- Closes the gap between a walking robot's two body plates, each 1.2 mm thick. Six drives hold these 40.5 mm apart and carry all the load.
- Datum: robot's centre on the lower plate's top, y to the rear.
- Plate edges to stay within: radius 56 about (0, -46), then straight at x = ±56 to y = 0; waist ±46; radius 48 about (0, 56); 20 mm wide arms to the side drives, which start at x = ±62.5.
- A board sits inside, near the top: 76 mm wide, from y = 25 to 92, its rear corners cut to radius 42 about (0, 56).
- Lower plate: 3.4 mm holes at (±28, -86), (0, 96.8), (±48.8, -17); 2.5 mm locating holes at (0, -98.8), (42.8, 25). Upper plate: 2.5 mm holes at (-11.4, 98.6), (42.1, 25).
- Six flat leads, 6 × 2 mm, on edge and already plugged in, must pass out about 8 mm up, at (±40, -82), (±53, 8.5) and (±21, 97).
- A USB-C plug, grip 12.35 × 6.5, enters from -x at y = 42, just above a board face 31.7 mm up.
- 600 a year, dry classrooms.

The outline curves both ways and needs bosses, pegs and openings. Folding that from strip would take many bends and added brackets, so it is one ABS moulding, 2.4 mm thick with 1 degree of draft.

It is 40.2 mm high. The 0.3 mm of play leaves the drives, not the wall, to space the plates. At the upper rim its inside radius is still 42.9 mm, which clears the board. The rear boss stands 1 mm behind the board's rear edge. Short stubs reach out to x = ±60, just behind the side drives.

The leads are plugged in first, so their six gates, 6 mm wide at the rim and 14 mm high, are open to the lower rim and the wall drops over them. The USB notch is open to the upper rim. Both can then be formed along the mould's pull without slides. Their edges lean 3 degrees, so that steel shuts on steel without rubbing.

Five 7 mm bosses take 2.9 mm tapping screws in 2.4 mm holes. They are cored from above to avoid thick plastic. Two 2.2 mm pegs on each rim locate the plates.

CAD program (build123d, mm):

```python
"""Body wall."""

import math
from build123d import *

MIDDLE_X = 92.5
CORNER_X, CORNER_Y = 62, 121
HIPS = {1: (MIDDLE_X, 0, 0), 2: (CORNER_X, CORNER_Y, 45), 3: (-CORNER_X, CORNER_Y, 135),
        4: (-MIDDLE_X, 0, 180), 5: (-CORNER_X, -CORNER_Y, 225), 6: (CORNER_X, -CORNER_Y, 315)}  # x, y, heading
SERVO_H = 40.5
FRONT_Y, FRONT_R, REAR_Y, REAR_R, WAIST_X = -46, 56, 56, 48, 46
WALL, WALL_SET_IN, DRAFT = 2.4, 2, 1
WALL_H = SERVO_H - 0.3  # the servos, not the wall, space the plates
STUB_X, STUB_W, STUB_CORNER, STUB_REAR_COVE, STUB_FRONT_COVE = 60, 17, 3.5, 6, 2
BOSS_D, BOSS_HOLE, BOSS_HOLE_DEEP, CORE_D, BOSS_ROOT = 7, 2.4, 12, 4.7, 0.8  # for 2.9 tapping screws
WALL_BOSSES = [(28, -86), (-28, -86), (0, 96.8), (48.8, -17), (-48.8, -17)]
PEG_D = 2.2
PEG_L = 1.1
PEG_LEAD = 0.3
PEG_Y = 25
PEG_ANGLE = 105
GATE_W, GATE_H = 6, 14  # open to the lower rim: the wall is set down over the leg leads
SHUT_OFF = 3  # degrees that the edges of the gates and the USB notch lean, where steel shuts on steel
FRONT_GATE, REAR_GATE, MIDDLE_GATE_X = 48, 27, 53.3  # degrees from the middle line, and x on the stub's back
USB_Y, USB_NOTCH_W, USB_NOTCH_H = -14, 14, 11.5  # clears the 12.35 x 6.5 grip of a USB-C plug
UP, DOWN = (Align.CENTER, Align.CENTER, Align.MIN), (Align.CENTER, Align.CENTER, Align.MAX)
CUT = Mode.SUBTRACT
X = Vector(1, 0, 0)
Y = Vector(0, 1, 0)


def sin(a):
    return math.sin(math.radians(a))


def cos(a):
    return math.cos(math.radians(a))


def tan(a):
    return math.tan(math.radians(a))


def corners(sketch, test):
    return [v for v in sketch.vertices() if test(v.X, v.Y)]


def figure_of_eight(set_in):
    with BuildSketch(mode=Mode.PRIVATE) as eight:
        with Locations((0, FRONT_Y)):
            Circle(FRONT_R - set_in)
            Rectangle(2 * (FRONT_R - set_in), -FRONT_Y, align=(Align.CENTER, Align.MIN))
        with Locations((0, REAR_Y)):
            Circle(REAR_R - set_in)
            Rectangle(2 * (WAIST_X - set_in), REAR_Y, align=(Align.CENTER, Align.MAX))
        fillet(corners(eight, lambda x, y: REAR_Y / 2 < y < REAR_Y), REAR_R + set_in)
    return eight.sketch


RIM, RIM_LEAN = WALL_SET_IN + WALL / 2, WALL_H * tan(DRAFT)  # from the plates' edge to the middle of the wall's lower rim, and on to its upper
LOWER_PEGS = [(0, FRONT_Y - FRONT_R + RIM), (WAIST_X - RIM, PEG_Y)]
UPPER_PEGS = [((REAR_R - RIM - RIM_LEAN) * cos(PEG_ANGLE), REAR_Y + (REAR_R - RIM - RIM_LEAN) * sin(PEG_ANGLE)), (WAIST_X - RIM - RIM_LEAN, PEG_Y)]


def wall_room(inset):
    """All that the body wall encloses, taken inset from its outside."""
    with BuildPart(mode=Mode.PRIVATE) as room:
        with BuildSketch() as ring:
            add(figure_of_eight(WALL_SET_IN + inset))
            RectangleRounded(2 * (STUB_X - inset), STUB_W - 2 * inset, STUB_CORNER - inset)
            fillet(corners(ring, lambda x, y: 0 < y < STUB_W and abs(x) < WAIST_X), STUB_REAR_COVE + inset)
            fillet(corners(ring, lambda x, y: -STUB_W < y < 0 and abs(x) < FRONT_R - 1), STUB_FRONT_COVE + inset)
        extrude(amount=WALL_H)
        draft(room.faces().sort_by(Axis.Z)[1:-1], Plane.XY, DRAFT)
    return room.part


def gate(n):
    """The opening for leg n's lead, at the foot of the wall's outside; x points out."""
    x, y, _ = HIPS[n]
    side = math.copysign(1, x)
    if y == 0:
        return Location((side * MIDDLE_GATE_X, STUB_W / 2, 0), (0, 0, 90))
    centre, radius, heading = (FRONT_Y, FRONT_R, -90 + side * FRONT_GATE) if y < 0 else (REAR_Y, REAR_R, 90 - side * REAR_GATE)
    return Location((0, centre, 0), (0, 0, heading)) * Pos(radius - WALL_SET_IN, 0)


def gate_opening():
    """Open to the lower rim, in the frame of its gate."""
    with BuildPart(mode=Mode.PRIVATE) as way_out:
        with BuildSketch(Plane.YZ) as opening:
            Trapezoid(GATE_W, GATE_H, 90 - SHUT_OFF, align=(Align.CENTER, Align.MIN))
            fillet(opening.vertices().group_by(Axis.Y)[-1], 1.5)
        extrude(amount=2 * WALL, both=True)
    return way_out.part


def wall_corings():
    """The bosses are cored from above, down to their pilot holes."""
    deep = WALL_H - BOSS_HOLE_DEEP
    with BuildPart(mode=Mode.PRIVATE) as pins:
        with Locations(*[(x, y, WALL_H) for x, y in WALL_BOSSES]):
            Cone(CORE_D / 2, CORE_D / 2 + deep * tan(DRAFT / 2), deep, align=DOWN)
    return pins.part


def usb_notch():
    """Open to the upper rim, in front of the main board's USB-C socket."""
    with BuildPart(mode=Mode.PRIVATE) as notch:
        with BuildSketch(Plane((-WAIST_X, REAR_Y + USB_Y, WALL_H), x_dir=Y, z_dir=-X)) as opening:
            Trapezoid(USB_NOTCH_W, USB_NOTCH_H, 90 - SHUT_OFF, align=(Align.CENTER, Align.MIN))
            fillet(opening.vertices().group_by(Axis.Y)[-1], 2)
        extrude(amount=3 * WALL, both=True)
    return notch.part


def wall_pegs():
    """Two on each rim; they end just inside the plates."""
    with BuildPart(mode=Mode.PRIVATE) as pegs:
        with Locations(*LOWER_PEGS):
            Cylinder(PEG_D / 2, PEG_L, align=DOWN)
        with Locations(*[(x, y, WALL_H) for x, y in UPPER_PEGS]):
            Cylinder(PEG_D / 2, SERVO_H - WALL_H + PEG_L, align=UP)
        ends = pegs.edges().group_by(Axis.Z)
        chamfer(ends[0] + ends[-1], PEG_LEAD)
    return pegs.part


def boss_roots(wall):
    """The upright edges along which the bosses meet the wall."""
    return [e for e in wall.edges() if e.geom_type != GeomType.LINE and e.bounding_box().size.Z > WALL_H / 2
            and any(math.dist(spot, tuple(e.center())[:2]) < BOSS_D / 2 + 0.5 for spot in WALL_BOSSES)]


with BuildPart() as wall:
    add(wall_room(0))
    add(wall_room(WALL), mode=CUT)
    with Locations(*WALL_BOSSES):
        Cone(BOSS_D / 2, BOSS_D / 2 + WALL_H * tan(DRAFT / 2), WALL_H, align=UP)
    fillet(boss_roots(wall.part), BOSS_ROOT)
    with Locations(*WALL_BOSSES):
        Cone(BOSS_HOLE / 2, BOSS_HOLE / 2 - BOSS_HOLE_DEEP * tan(DRAFT / 2), BOSS_HOLE_DEEP, align=UP, mode=CUT)
    add(wall_corings(), mode=CUT)
    add(usb_notch(), mode=CUT)
    add(wall_pegs())
    with Locations(*map(gate, HIPS)):
        add(gate_opening(), mode=CUT)

result = wall.part
```
